Each year 200,000 round kettles, 28 N when full, need a handle with 25 mm of finger room. From the jug's axis and top edge: bands of 69 mm radius span heights 0 to -37.5 and -178 to -212, with glass between, and a light ring 0.3 mm proud from -174.5 to -178. Pairs of 2.9 mm screws at y ±7 meet seats at x 67: from outside at -15, from inside at -203.5, where the jug's length varies ±0.7. Inside run a 6 mm steam tube at x 72.5, y 7.5, with 7.2 mm elbows into the jug at -22 and -191.5, and a rocker 3 mm thick on 2.5 mm trunnions at x 83.5, -23, reaching toward the jug; a 5.5 mm spring stands at x 106.5, -26.5. A switch paddle, 21 x 7.5 mm, swings 6 degrees through the foot at -191. A separate cover, 6 mm deep with its steel trim, closes top and back from x 74 down to -124.5, with a hook at x 79, -13, a toe at x 142, and a 2.9 mm countersunk screw from below at x 137.

Weight, steam and a long reach call for nylon with 30% glass. Held level, the jug pulls the upper screws with 28 x 67 / 188 = 10 N, besides hanging on them.

One hollow section, 28 mm wide, forms spine, arm and an open-ended grip. The grip leans out 6.5 degrees and is 26 mm deep with its cover, which leaves 28 mm for fingers at the top and more below. The grip's side walls are 2 mm at the open edge and 2.6 mm at the floor; three cross ribs stiffen the grip and gussets the arm's root.

The spine bears on the two bands only and stands 0.5 mm clear of the glass and 0.2 mm clear of the light ring. Screw bosses reach in to the seats; the upper ones are tied to the nose by webs. The spine opens toward the jug for the steam tube, and a notch at its foot drains it.

The rocker drops into open-topped bearings, so it needs no pin. The mould parts down the middle, with slides to hollow spine, arm and grip, and a small fourth one from below for the cover's screw hole and the toe's slot.

CAD program (FreeCAD, mm):

```python
"""Handle."""

import FreeCAD as App
import Part
from FreeCAD import Vector
from math import cos, radians, sin, sqrt, tan

R = 69  # the jug's radius
WALL = 2
PLAY = 0.2
DRAFT = 0.6  # on ribs, bosses and bores
BOSS = 6
PILOT = 2.4
CLEAR = 3.2
DECK = 17
BAND_HIGH = 38
LEVER_W = 21
LOW_SCREW_Z = 12.5
FLOAT = 0.7  # each way at the spine's foot, for the scatter of the glass's length
HEIGHT = 233
JUG_H = HEIGHT - DECK
UPPER_BAND_H = 37.5
TUBE_Y = 7.5
TUBE_LOW = 24.5
ELBOW_D = 7.2
ELBOW_H = 13
HANDLE_W = 28
SPINE_X, SPINE_FOOT, ARM_TOP, ARM_LOW, GRIP_END = 79, -208, -2.5, -29, -127
BACK_X, GRIP_DEPTH, GRIP_LEAN, SPINE_BEND, GRIP_BEND = 130.5, 26, 6.5, 5.5, 7
GRIP_RIBS = (-55, -80, -105)
TRIM_X, TRIM_END, TRIM_H, TRIM_BEND, TRIM_ARCH = 73.5, -124.5, 6, 6, 50
TRIM_Z = ARM_TOP - TRIM_H
TOE_DEPTH = 2.4
TOE_W = 14
SNAP_Z = -13
LUG_X = 86
GRIP_SCREW_X = 137
LEVER_SLOT_Z, LEVER_SLOT = -191.2, (LEVER_W + 1.2, 13.6, 72.7, SPINE_X + 1)
SCREW_Y, TOP_SCREW_Z, LAND_X, SPINE_DRAIN = 7, -15, 67, (4, 4, R - 1, R + 3)
TOGGLE_X = 83.5
TOGGLE_Z = -23
CRADLE_Y = 2.6
TRUNNION = 2.5
CRADLE_TOP = TOGGLE_Z + (TRUNNION + PLAY) / 2
SPRING_X, SPRING_Z, PEG_D, PEG_TOP = 106.5, -26.5, 3.6, -19

XY = App.Placement()
YZ = App.Placement(Vector(0, 0, 0), App.Rotation(Vector(1, 1, 1), 120))  # x along y, y along z


def lean(depth):
    return abs(depth) * tan(radians(DRAFT))


def outline(*points):
    """A block across the whole handle, drawn from the side."""
    corners = [Vector(x, -HANDLE_W, z) for x, z in points]
    return Part.Face(Part.makePolygon(corners + corners[:1])).extrude(Vector(0, 2 * HANDLE_W, 0))


def round_edge(block, x, z, radius):
    """Fillets the edge that crosses the handle at x, z."""
    edge = min(block.Edges, key=lambda e: e.CenterOfMass.distanceToPoint(Vector(x, 0, z)))
    return block.makeFillet(radius, [edge])


def crown(width, foot, top, arch, corner, side_angle):
    """A section of the handle: leaning sides from foot up, and an arched top."""
    a = radians(side_angle)
    centre = Vector(0, top - arch, 0)
    side = Vector(cos(a), sin(a), 0)  # square to the right side
    across = side.dot(Vector(width / 2, foot, 0) - centre) - corner
    along = sqrt((arch - corner) ** 2 - across**2)
    pivot = centre + side * across + Vector(-sin(a), cos(a), 0) * along  # centre of the corner
    up = (pivot - centre).normalize()
    right = [
        Vector(width / 2, foot, 0),
        pivot + side * corner,
        pivot + (side + up).normalize() * corner,
        pivot + up * corner,
    ]
    left = [Vector(-p.x, p.y, 0) for p in right]
    curves = [
        Part.LineSegment(left[0], right[0]),
        Part.LineSegment(right[0], right[1]),
        Part.Arc(right[1], right[2], right[3]),
        Part.Arc(right[3], Vector(0, top, 0), left[3]),
        Part.Arc(left[3], left[2], left[1]),
        Part.LineSegment(left[1], left[0]),
    ]
    return Part.Wire([c.toShape() for c in curves])


def rod(d, low, high):
    """A cylinder between two heights."""
    cylinder = Part.makeCylinder(d / 2, high - low, Vector(0, 0, low))
    return cylinder.rotated(Vector(0, 0, 0), Vector(0, 0, 1), 180)  # seam away from the handle


def post(plane, points, d, root, tip):
    """Round bosses or bores that narrow by the draft from root to tip."""
    posts = []
    for x, y in points:
        cone = Part.makeCone(
            d / 2, d / 2 - lean(tip - root), abs(tip - root), Vector(0, 0, 0), Vector(0, 0, tip - root)
        )
        cone.Placement = plane * App.Placement(Vector(x, y, root), App.Rotation())
        posts.append(cone)
    return posts


def rib(plane, points, x, y, root, tip):
    """Oblong ribs or pockets that narrow by the draft from root to tip."""
    a = lean(tip - root)
    turn = App.Rotation(Vector(1, 0, 0), 90 if tip > root else -90)
    ribs = []
    for px, py in points:
        wedge = Part.makeWedge(
            -x / 2, 0, -y / 2, a - y / 2, a - x / 2,
            x / 2, abs(tip - root), y / 2, y / 2 - a, x / 2 - a,
        )
        wedge.Placement = plane * App.Placement(Vector(px, py, root), turn)
        ribs.append(wedge)
    return ribs


def back(z, depth):
    """The point at height z that lies so deep under the back of the grip."""
    return BACK_X + (ARM_TOP - z) * tan(radians(GRIP_LEAN)) - depth / cos(radians(GRIP_LEAN)), z


def down_grip(start_x, z, depth, radius, end):
    """Leads a line along the arm at height z, round the bend and down the grip."""
    half = radians(90 - GRIP_LEAN) / 2
    reach = radius * tan(half)
    bend_x = back(z, depth)[0] - reach
    low_x, low_z = back(z - reach * cos(radians(GRIP_LEAN)), depth)
    end_x, end_z = back(end, depth)
    bend = Vector(bend_x, 0, z)
    middle = Vector(bend_x + radius * sin(half), 0, z - radius + radius * cos(half))
    low = Vector(low_x, 0, low_z)
    return [
        Part.LineSegment(Vector(start_x, 0, z), bend).toShape(),
        Part.Arc(bend, middle, low).toShape(),
        Part.LineSegment(low, Vector(end_x, 0, end_z)).toShape(),
    ]


def trim_form():
    """All that lies under the trim's outer face."""
    path = Part.Wire(down_grip(60, TRIM_Z, TRIM_H, TRIM_BEND, GRIP_END - 22))
    section = crown(HANDLE_W, 0, TRIM_H, TRIM_ARCH, 1.5, 5)
    section.Placement = App.Placement(Vector(60, 0, TRIM_Z), YZ.Rotation)
    return path.makePipeShell([section], True, False, 1)


def trim_span(gap):
    """A block from end to end of the trim, gap longer at both."""
    block = outline(
        (TRIM_X - gap - 0.1, 0), (TRIM_X - gap, TRIM_Z), (SPINE_X, TRIM_Z), (SPINE_X + 0.3, -37),
        (100, TRIM_END - gap + 0.4), (160, TRIM_END - gap - 0.2), (160, 0),
    )
    return round_edge(block, TRIM_X - gap, TRIM_Z, 2)


def handle_form(width, wall, side_angle):
    """Spine, arm and grip swept round the finger opening."""
    bend = Vector(SPINE_X, 0, ARM_LOW - SPINE_BEND)
    middle = bend + Vector(1 - cos(radians(45)), 0, sin(radians(45))) * SPINE_BEND
    spine = [
        Part.LineSegment(Vector(SPINE_X, 0, SPINE_FOOT), bend).toShape(),
        Part.Arc(bend, middle, Vector(SPINE_X + SPINE_BEND, 0, ARM_LOW)).toShape(),
    ]
    path = Part.Wire(spine + down_grip(SPINE_X + SPINE_BEND, ARM_LOW, GRIP_DEPTH, GRIP_BEND, GRIP_END - 8))
    section = crown(width, -32, -wall, 70 - wall, 6.5 - wall, side_angle)
    section.Placement = App.Placement(Vector(SPINE_X, 0, SPINE_FOOT), App.Rotation(Vector(0, 0, 1), -90))
    return path.makePipeShell([section], True, False, 1)


def spine_channel():
    """The room for the steam tube, open toward the glass"""
    return outline(
        (60, SPINE_FOOT + 1.8), (SPINE_X - 1.9, SPINE_FOOT + WALL), (SPINE_X - 1.9, TRIM_Z - WALL), (60, TRIM_Z - 1.8)
    ).common(handle_form(HANDLE_W - 3.2, WALL, 2))


def grip_hollow():
    """The room under the handle cover, less what stands in it"""
    side = HANDLE_W / 2 - WALL
    hollow = handle_form(HANDLE_W - 3.2, WALL, 2).common(trim_span(PLAY))
    hollow = hollow.cut(
        rib(XY, [(TOGGLE_X - 1, -CRADLE_Y), (TOGGLE_X - 1, CRADLE_Y)], 9, 1.8, ARM_LOW - WALL, CRADLE_TOP)
    )
    # the cover's lugs stand in front of these
    hollow = hollow.cut(rib(XY, [(LUG_X + 0.9, -side), (LUG_X + 0.9, side)], 1.8, 4.2, ARM_LOW, TRIM_Z))
    # seat and peg of the button spring
    hollow = hollow.cut(rib(XY, [(SPRING_X, 0)], 6.5, 1.4, SPRING_Z - 8, SPRING_Z))
    hollow = hollow.cut(post(XY, [(SPRING_X, 0)], PEG_D, SPRING_Z - 8, PEG_TOP))
    for y in (-side, side):  # gussets at the arm's root
        gusset = rib(XY, [(0, 0)], 3.4, 3.4, ARM_LOW - SPINE_BEND, TRIM_Z)[0]
        gusset = gusset.rotated(Vector(0, 0, 0), Vector(0, 0, 1), 45).translated(Vector(SPINE_X, y, 0))
        hollow = hollow.cut(gusset)
    for z in GRIP_RIBS:
        hollow = hollow.cut(rib(YZ, [(0, z)], HANDLE_W, 1.4, back(z, GRIP_DEPTH)[0], back(z, TRIM_H + 3)[0]))
    return hollow


body = outline((60, SPINE_FOOT), back(SPINE_FOOT, TRIM_H), back(TRIM_Z, TRIM_H), (60, TRIM_Z))
body = round_edge(body, back(TRIM_Z, TRIM_H)[0], TRIM_Z, TRIM_BEND)
body = body.common(handle_form(HANDLE_W, 0, 0))
body = body.fuse(trim_form().cut(trim_span(PLAY)))  # nose and end cap, flush with the trim
body = body.cut(Part.makeBox(60, 60, 30, Vector(BACK_X - 30, -30, GRIP_END - 30)))

grip_edges = [e for e in body.Edges if e.CenterOfMass.x > 100 and abs(e.CenterOfMass.z - GRIP_END) < 0.1]
body = body.makeFillet(1.2, grip_edges)
foot_face = min(body.Faces, key=lambda f: f.CenterOfMass.z)
body = body.makeFillet(2.5, foot_face.Edges)

# bears on the bands, and clears glass and light ring
body = body.cut(rod(2 * R + 0.1, SPINE_FOOT, 0))
body = body.cut(rod(2 * R + 1, BAND_HIGH - JUG_H - FLOAT, -UPPER_BAND_H))
# drains the spine
body = body.cut(rib(YZ, [(0, SPINE_FOOT + 1)], *SPINE_DRAIN))
body = body.cut(rib(YZ, [(0, LEVER_SLOT_Z)], *LEVER_SLOT))
body = body.cut(grip_hollow())
body = body.cut(spine_channel())
# cores the nose out
body = body.cut(rib(YZ, [(0, TRIM_Z)], 22, 6, LAND_X, TRIM_X - WALL - PLAY))

# webs tie the upper bosses to the nose
web_z = TOP_SCREW_Z + 3.8
body = body.fuse(
    rib(YZ, [(-SCREW_Y, web_z), (SCREW_Y, web_z)], 3.6, 3.2, SPINE_X - 1.9, TRIM_X - WALL - PLAY - 0.5)
)
for z, d, end in ((LOW_SCREW_Z - JUG_H, PILOT, SPINE_X - 2.5), (TOP_SCREW_Z, CLEAR + PLAY, SPINE_X + 1)):
    screws = [(-SCREW_Y, z), (SCREW_Y, z)]  # screw bosses reach through the bands
    body = body.fuse(post(YZ, screws, BOSS + PLAY, SPINE_X - 1.9, LAND_X))
    body = body.cut(post(YZ, screws, d, LAND_X, end))

# keeps the steam tube's lower elbow off the switch paddle
body = body.fuse(
    rib(YZ, [(TUBE_Y - ELBOW_D / 2 - 1.2, TUBE_LOW + ELBOW_H - 2 - JUG_H)], 1.4, 6, SPINE_X - 1.9, R + 1)
)
# window for the toggle and the cover's hook
body = body.cut(rib(YZ, [(0, SNAP_Z - 6.5)], 7.4, 13, SPINE_X - WALL - PLAY, SPINE_X + 0.3))
# the toggle's bearings
bearing_r = (TRUNNION + PLAY) / 2
bearing_y = -CRADLE_Y - 1
left = Vector(TOGGLE_X - bearing_r, bearing_y, TOGGLE_Z)
right = Vector(TOGGLE_X + bearing_r, bearing_y, TOGGLE_Z)
rise = Vector(0, 0, 4)
bearing = Part.Wire([
    Part.Arc(left, Vector(TOGGLE_X, bearing_y, TOGGLE_Z - bearing_r), right).toShape(),
    Part.LineSegment(right, right + rise).toShape(),
    Part.LineSegment(right + rise, left + rise).toShape(),
    Part.LineSegment(left + rise, left).toShape(),
])
body = body.cut(Part.Face(bearing).extrude(Vector(0, 2 * (CRADLE_Y + 1), 0)))
# takes the cover's toe and drains the grip
body = body.cut(rib(XY, [(back(TRIM_END, TOE_DEPTH)[0], 0)], 1.8, TOE_W + 2 * PLAY, GRIP_END, TRIM_END))

# countersunk screw hole in the grip's end
screw = Vector(GRIP_SCREW_X, 0, GRIP_END)
body = body.cut(Part.makeCylinder(CLEAR / 2, 3, screw))
body = body.cut(Part.makeCone(2.9, 0, 2.9, screw))

result = body.removeSplitter()
Part.show(result)
```
